A conveyor's gearmotor hangs beside one of its legs and drives a roller above through a timing belt. This piece carries the motor. Datum: motor shaft; x along the conveyor, y up, mm.

- Leg: 40 mm profile, slot for M8 nuts at x = −191. The motor must move 16 up and down for the belt's tension.
- Cross brace: 40 mm profile on the same face of the leg, x = −211 to −171, y = 58 to 98. The arm must stay below it, also when the motor is pushed up 16.
- Gearmotor: four M8 on a 104 circle at 45°, 5.2 kg.
- Pulley on its shaft, 52 across, on the far side; motor and pulley should come off together.
- Belt guard on the far side: x = ±49, y = −50 to 148, open towards the motor, M4 at (−72, ±30). It must be closed there.
- Guard's floor: M4 at (±30, −66).
- Belt pull: up to 840 N upward at stall.
- 300 a year.

One flat plate can carry the motor and also close the open side of the guard, so there is no separate back panel. It is 6 mm S235, laser-cut, tumbled and powder-coated. That thickness takes the M4 threads for guard and floor directly.

The upright part is 110 mm wide and rises to y = 148, level with the guard's top. An arm runs from it to the leg. Its two M8 holes are plain, because the nuts slide in the leg's own slot to tension the belt. The 56 mm centre hole lets the 52 mm pulley through with the motor.

The weak point is the grip on the leg. The two screws sit 65 mm apart, so at stall each must hold 840 × 191 / 65 = 2.5 kN by friction. That is near the limit for M8 in a profile slot and has to be tested.

The part in build123d (millimetres):

```python
"""Motor plate."""

import math
from typing import NamedTuple
from build123d import *

class Holes(NamedTuple):
    """A pattern of holes that enter a face."""
    face: Plane
    at: list
    d: float
    depth: float
    kind: str = "drilled"  # or tapped, reamed
    through: bool = False
    sink: tuple = ()  # counterbore: diameter, depth
    pitch: float = 0  # of a fine thread


class Seat(NamedTuple):
    """A round recess milled into a face; with no depth, a spot face."""
    face: Plane
    d: float
    depth: float = 0
    cored: float = 0  # the hole that is there before
    fit: bool = False  # finished to size, with a lead-in
    above: float = 4  # metal that may stand over the face
    in_line: bool = False  # it is brought to size last, together with any other such seat on its axis


class Groove(NamedTuple):
    """The groove for an O-ring, milled into a face."""
    face: Plane
    d: float  # inside the ring
    cord: int = 3


def polar(r, angle, about=(0, 0)):
    return about[0] + r * math.cos(math.radians(angle)), about[1] + r * math.sin(math.radians(angle))


def ring(pcd, count, first=0):
    return [polar(pcd / 2, first + 360 * k / count) for k in range(count)]


def grid(xs, ys):
    return [(x, y) for x in xs for y in ys]


def level(z, at=(0, 0), out=1):
    """A face square to z that looks up (out = 1) or down."""
    return Plane((*at, z), (1, 0, 0), (0, 0, out))


PITCH = {3: 0.5, 4: 0.7, 5: 0.8, 6: 1, 8: 1.25, 10: 1.5, 12: 1.75, 16: 2}
DRAFT = 1.5
LEAD_IN = 0.8
GLAND = {2: (1.5, 2.7), 3: (2.3, 4)}  # depth and width for an O-ring's cord, which is squeezed by a quarter
CENTRE = [(0, 0)]
BAY_LENGTH = 783
ROLLER_Y = (-136, 2540)
GEARMOTOR_SCREWS = ring(104, 4, 45)
MOTOR_PLATE_SCREWS, BELT_GUARD_SCREWS = grid((3 * BAY_LENGTH - ROLLER_Y[1],), (-45, 20)), grid((-72,), (-30, 30))
GUARD_FLOOR_SCREWS = grid((-30, 30), (-66,))
SHEET = 2


def outline(corners, plane=Plane.XY, inset=0):
    """The sketch round circles (x, y, r) taken anticlockwise; a negative r is a hollow."""
    corners = [(x, y, r - inset) for x, y, r in corners]
    with BuildSketch(plane) as sketch:
        if len(corners) == 1:
            with Locations(corners[0][:2]):
                Circle(corners[0][2])
        else:
            runs = []
            for a, b in zip(corners, corners[1:] + corners[:1]):
                normal = math.degrees(math.atan2(b[1] - a[1], b[0] - a[0]) - math.acos((a[2] - b[2]) / math.dist(a[:2], b[:2])))
                runs.append((Vector(polar(a[2], normal, a)), Vector(polar(b[2], normal, b))))
            with BuildLine():
                for (start, end), (onward, _) in zip(runs, runs[1:] + runs[:1]):
                    Line(start, end)
                    TangentArc(end, onward, tangent=end - start)
            make_face()
    return sketch.sketch


def slab(corners, z0, z1, edge=0, plane=Plane.XY, draft=DRAFT):
    """A pad or plate from z0 to z1. A draft tapers it toward z1, and an edge rounds its rim there; this plate has neither."""
    with BuildPart() as pad:
        if draft:
            inset = abs(z1 - z0) * math.tan(math.radians(draft))
            loft([outline(corners, plane.offset(z0)), outline(corners, plane.offset(z1), inset)], ruled=True)
        else:
            extrude(outline(corners, plane.offset(z0)), z1 - z0, dir=plane.z_dir)
        if edge:
            fillet(pad.faces().sort_by(Axis(plane.origin, plane.z_dir * (z1 - z0)))[-1].edges(), edge)
    return pad.part


def turned(outside, inside=()):
    """A solid of revolution about z between two lines of (radius, z)."""
    inside = list(inside) or [(0, outside[0][1]), (0, outside[-1][1])]
    with BuildPart() as body:
        with BuildSketch(Plane.XZ):
            Polygon(*outside, *inside[::-1], align=None)
        revolve(axis=Axis.Z)
    return body.part


def tube(outer, inner, z0, z1):
    return turned([(outer / 2, z0), (outer / 2, z1)], [(inner / 2, z0), (inner / 2, z1)] if inner else ())


def tap_drill(holes):
    """Diameter and depth of the hole that a thread is cut in."""
    pitch = holes.pitch or PITCH[holes.d]
    return round(holes.d - pitch + 0.01, 1), holes.depth + (0 if holes.through else 2 * pitch)


def machine(features):
    """Cuts seats, grooves and holes into the part being built."""
    cuts = []
    for f in features:
        if isinstance(f, Seat):
            r, lead = f.d / 2, LEAD_IN * f.fit
            wall = [(r, -f.depth), (r, -lead), (r + lead, 0), (r + lead, f.above)] if f.fit else [(r, -f.depth), (r, f.above)]
            cuts.append(f.face.location * turned(wall))
            continue
        if isinstance(f, Groove):
            deep, wide = GLAND[f.cord]
            cuts.append(f.face.location * tube(f.d + f.cord + wide, f.d + f.cord - wide, -deep, 0))
            continue
        wall = [(f.d / 2, -f.depth), (f.d / 2, 0)]
        if f.sink:
            wall[1:] = [(f.d / 2, -f.sink[1]), (f.sink[0] / 2, -f.sink[1]), (f.sink[0] / 2, 0)]
        if f.kind == "tapped" and not f.through:
            d, depth = tap_drill(f)
            wall[:0] = [(d / 2, -depth), (d / 2, -f.depth)]
        hole = turned(wall)
        cuts += [f.face.location * Pos(*p) * hole for p in f.at]
    if cuts:
        add(cuts, mode=Mode.SUBTRACT)


def plate(blank, features):
    with BuildPart() as part:
        add(blank)
        machine(features)
    return part.part


class Fold(NamedTuple):
    """A strip bent along a line of corners in a plane, from one level to another along that plane's normal."""
    plane: Plane
    line: list
    span: tuple
    thickness: float
    corner: float = 0  # radius of the blank's corners


def through(thickness, at, d, kind="drilled", pitch=0):
    return Holes(level(thickness), at, d, thickness, kind, True, pitch=pitch)


MOTOR_PLATE = 6
MOTOR_PLATE_CUTS = [through(MOTOR_PLATE, CENTRE, 56), through(MOTOR_PLATE, GEARMOTOR_SCREWS + MOTOR_PLATE_SCREWS, 9), through(MOTOR_PLATE, BELT_GUARD_SCREWS + GUARD_FLOOR_SCREWS, 4, "tapped")]
BELT_GUARD = Fold(Plane.XZ, [(-90, -1), (-48, -1), (-48, -43), (48, -43), (48, -1)], (-148, 50), SHEET)  # over the timing belt

leg, top = MOTOR_PLATE_SCREWS[0][0] - 12, -BELT_GUARD.span[0] - 8  # its upright part closes the guard's inner side
corners = [(leg, -68, 8), (47, -68, 8), (47, top, 8), (-47, top, 8), (-63, 48, -8), (leg, 32, 8)]

result = plate(slab(corners, 0, MOTOR_PLATE, draft=0), MOTOR_PLATE_CUTS)
```
